Please design the tray that holds the control board on top of a flying ball's core, which spins at 3,600 rpm. Datum: ball centre, z up, bearings from +x.

- Below: two 2.8 mm posts end at z = 29.6, radius 3.2, at 27° and 207°, for 1.4 x 5 screws. A spigot 10.1 across stands on a roof at z = 24.6.
- Board: 23.6 across, 0.8 thick, underside at z = 38, with screws at radius 9, 27° and 207°, down to z = 35. Parts hang 4 mm below it; one is an infrared receiver that looks down. A charging plug pushes at 99°, a finger at 279°.
- Cover: a 24.3 mm lip reaches down to z = 39, under a flange at z = 40, 26 across.
- Three plugs, up to 3.9 x 4.5 x 1.2, come up the middle, beside a 2 mm axle.
- LED strip: 3 mm wide, arrives at 180° under z = 34.3. Its eye, 1.6 x 1.3, is pulled outward at radius 11.6.

300,000 a year, moulds without side slides.

The tray is a bowl 26 mm across on a neck 12 mm across, moulded in PP with 0.75 mm walls, which thin to 0.53 mm where the bowl meets the neck. The neck slips over the spigot. Its 0.9 mm floor rests on the posts and is open between two screw lugs, so the plugs pass with their leads on.

Two bosses carry the board at z = 38 and take its screws. They lie across from the plug and the finger, so four small ledges stand under those two places. The ledges are carried down to z = 35.6, where they run into the sloping floor. If they started at z = 35.9, their inner ends would hang up to 0.27 mm above it, an undercut that the mould can't release without a slide. The rim ends at z = 39.7, short of the cover's flange, so that the screws clamp the board and not the rim.

Fourteen small windows in the underside let the receiver see out and air through.

The strip's eye goes on a hook whose nose points at the axis, so the spin pulls it into the throat. A hook like that is an undercut. A window through the floor behind the nose lets the mould's core form its inside without a slide.

CAD program (CadQuery, mm):

```python
"""Head tray."""

import math
import cadquery as cq

WALL = 0.75
DRAFT = 0.6
LEAD_IN = 0.3
SCREW_L = 5
PILOT_D = 1.1
CLEAR_D = 1.6
BOSS_D = 2.8
TIP_ROOM = 0.7
HEAD_AT = 27
NECK_R, NECK_BOTTOM, NECK_TOP = 6, 24.85, 30.6
NECK_FLOOR_Z, NECK_SCREW_R, NECK_SCREW_GRIP = 29.6, 3.2, 0.9
NECK_PASS_R = 4.2  # the leads go through with their plugs on
HEAD_R, HEAD_BOTTOM, TRAY_TOP, BOWL = 13, 35.7, 39.7, (8.8, 33.9)
TRAY_VENTS = ((7.6, (2.3, 1.1), (36, 72, 108, 144)), (10.7, (3, 1.1), (54, 90, 126)))  # radius, size, angles in each half
HEAD_SCREW_R, HEAD_SCREW_GRIP, TRAY_BOSS_Z = 9, 1.2, 33.1
BOARD_AT, LEDGE_OFF = 9, 5
BOARD_R, BOARD_T, BOARD_Z = 11.8, 0.8, 38
BOARD_TOP = BOARD_Z + BOARD_T
ARM_W = 3.6
STRIP_TOP_Z = 34.3
TOP_HOOK_R = 11.6
HOOK_W = 1.1
HOOK_NOSE = 1
HOOK_GAP = 0.3
TOP_HOOK_DEPTH = 3


def tan(degrees):
    return math.tan(math.radians(degrees))


def turned(outline):
    """An outline of (r, z) revolved about the axle."""
    return cq.Workplane("XZ").polyline(outline).close().revolve(360, (0, 0, 0), (0, 1, 0))


def post(r, tip, root, draft=DRAFT):
    """A drafted boss or core pin: radius r at the height tip, growing toward root."""
    return turned([(0, tip), (r, tip), (r + abs(root - tip) * tan(draft), root), (0, root)])


def pilot(mouth, end):
    """The drafted hole that a tapping screw cuts its thread in."""
    return post(PILOT_D / 2 - abs(end - mouth) / 2 * tan(DRAFT), end, mouth)


def block(length, width, tip, root, draft=DRAFT):
    """A drafted rib or lug: length by width at the height tip, growing toward root."""
    grown = 2 * abs(root - tip) * tan(draft)
    return (
        cq.Workplane("XY", origin=(0, 0, root))
        .rect(length + grown, width + grown)
        .workplane(offset=tip - root)
        .rect(length, width)
        .loft(ruled=True)
    )


def opposite(body, r, angle):
    """Two copies of a body opposite each other, turned about the axle."""
    return cq.Workplane("XY").polarArray(r, angle, 360, 2).eachpoint(lambda loc: body.val().moved(loc))


def pair(body, r, start=0):
    """Two copies of a body opposite each other in the head's frame."""
    return opposite(body, r, HEAD_AT + start)


def neck_opening(z, height):
    """All the neck's bore but two lugs for its screws."""
    lug = cq.Workplane("XY", origin=(0, 0, z)).slot2D(BOSS_D + 2.4, BOSS_D + 0.4).extrude(height)
    bore = cq.Workplane("XY", origin=(0, 0, z)).circle(NECK_PASS_R).extrude(height)
    return bore.cut(pair(lug, NECK_SCREW_R + 1))


def tray_outline(inset, floor):
    """The bowl's outside, or with inset a surface that far inside it, down to the height floor."""
    neck = NECK_R - inset
    foot = [(neck - (NECK_TOP - floor) * tan(1), floor), (neck, NECK_TOP)] if floor < NECK_TOP - 1 else [(neck, floor)]
    return [(0, floor), *foot, (BOWL[0] - inset * 0.6, BOWL[1] + inset * 0.85), (HEAD_R - 0.1 - inset, HEAD_BOTTOM + inset * 0.65), (HEAD_R - inset, TRAY_TOP), (0, TRAY_TOP)]


def hook(r, seat, way):
    """A hook on -x for an eye of the LED strip; it stands on the face seat, and its nose points at the axle."""
    profile = [(0, -0.3), (0, HOOK_GAP), (HOOK_NOSE, HOOK_GAP), (HOOK_NOSE, HOOK_GAP + 0.45), (HOOK_NOSE - LEAD_IN, HOOK_GAP + WALL),
               (LEAD_IN - HOOK_W, HOOK_GAP + WALL), (-HOOK_W, HOOK_GAP + 0.45), (-HOOK_W, -0.3)]
    return (
        cq.Workplane("XZ")
        .polyline([(x - r, seat + way * h) for x, h in profile])
        .close()
        .extrude(HOOK_W / 2, both=True)
    )


def hook_window(r, seat, way, depth):
    """The way of the steel that forms the inside of a hook's nose."""
    length = HOOK_NOSE + 0.1
    return block(length, HOOK_W + 0.2, seat + way * HOOK_GAP, seat - way * depth, 3).translate((length / 2 - r, 0, 0))


def make_head_tray():
    floor_top = NECK_FLOOR_Z + NECK_SCREW_GRIP
    tray = (
        turned(tray_outline(0, NECK_BOTTOM))
        .edges("%CIRCLE")
        .edges(cq.selectors.NearestToPointSelector((0, 0, HEAD_BOTTOM)))
        .fillet(0.8)
        .union(block(3, ARM_W, STRIP_TOP_Z, HEAD_BOTTOM + 0.3, 2).translate((0.3 - TOP_HOOK_R, 0, 0)))
        .union(hook(TOP_HOOK_R, STRIP_TOP_Z, -1))
        .cut(hook_window(TOP_HOOK_R, STRIP_TOP_Z, -1, TOP_HOOK_DEPTH))
        .cut(turned(tray_outline(WALL, floor_top)))
        .cut(post(NECK_R - WALL - 0.15, NECK_FLOOR_Z, NECK_BOTTOM))
    )

    # Bosses and ledges that carry the board
    tray = (
        tray.union(pair(post(BOSS_D / 2, BOARD_Z, BOWL[1] + 0.4), HEAD_SCREW_R))
        .union(pair(post(BOSS_D / 2 - 0.05, TRAY_BOSS_Z, BOWL[1] + 0.4, 4), HEAD_SCREW_R))
        .cut(pair(pilot(BOARD_Z, BOARD_TOP + HEAD_SCREW_GRIP - SCREW_L - TIP_ROOM), HEAD_SCREW_R))
    )
    for side in (-1, 1):  # under the socket and the button
        ledge = block(1.6, WALL, BOARD_Z, HEAD_BOTTOM - 0.1, 1)  # down into the sloping floor
        tray = tray.union(opposite(ledge, BOARD_R - 0.1, BOARD_AT + 90 + side * LEDGE_OFF))
    for r, size, angles in TRAY_VENTS:
        vent = (
            cq.Workplane("XY", origin=(0, 0, NECK_TOP))
            .rect(size[1], size[0])
            .extrude(BOARD_Z - NECK_TOP)
            .edges("|Z")
            .fillet(0.3)
        )
        for angle in angles:
            tray = tray.cut(pair(vent, r, angle))
    return (
        tray.cut(pair(post(CLEAR_D / 2, floor_top, NECK_FLOOR_Z, 0), NECK_SCREW_R))
        .cut(neck_opening(NECK_FLOOR_Z, NECK_SCREW_GRIP))
    )


result = make_head_tray()
```
